Inside a toy robot, a thin link drives a lever that lifts one arm. This part is the pivot between them. Datum: the lever's outer face; outward is positive.

- The lever is 0.91 mm thick and has a 1.3 mm hole. This part must sit fast in it.
- The link is 0.46 mm thick, with a 2.1 mm hole. It lies from +0.10 to +0.56 mm and must turn freely, about 9° each way at every turn of the crank.
- The link may not come off or rub on the lever's neighbours.
- Behind the lever 2.2 mm is free before a moving leg.
- The load across the pivot is 8 N at worst, when the arm is blocked.
- Steel link and steel lever; a drop of oil.
- The works needs 50,000 a year.

If a plain rivet were closed over both sheets, it would clamp the link. A shoulder rivet avoids that, because its step lands on the lever and takes the whole blow.

The journal is 2.0 mm thick and 0.66 mm long for a link of 0.46 mm, so the link keeps 0.2 mm of end play however hard the tail is closed. A head of 3.2 × 0.5 mm keeps it on. The 1.2 mm shank passes the lever and is upset behind it to a head of 1.8 × 0.4 mm, far short of the leg.

Brass C260 heads and rivets easily and runs well against a steel link. At the step, 8 N acts at most 0.43 mm from the lever, which gives about 20 MPa in the shank. The pin is headed from wire in one piece and needs no plating.

The part in CadQuery (millimetres):

```python
"""Link pin. Z runs inward from the link's outer face; the lever's outer face, the datum, is at z = 0.56."""

import cadquery as cq

PLATE = 0.46
LEVER_T = 0.91
PIVOT_D = 1.2
PIN_D = 2


def stepped(start, *steps):
    """A round piece along Z, from (diameter, length) steps."""
    part = cq.Workplane("XY")
    for diameter, length in steps:
        part = part.union(
            cq.Workplane("XY", origin=(0, 0, start)).circle(diameter / 2).extrude(length)
        )
        start += length
    return part


def tail(diameter, fitted):
    """The end of a rivet as a step: its head when fitted, else the shank that gives it."""
    return (1.5 * diameter, 0.4) if fitted else (diameter, 0.4 * 1.5**2)


fitted = True

result = stepped(-0.6, (3.2, 0.5), (PIN_D, PLATE + 0.2), (PIVOT_D, LEVER_T), tail(PIVOT_D, fitted))
```
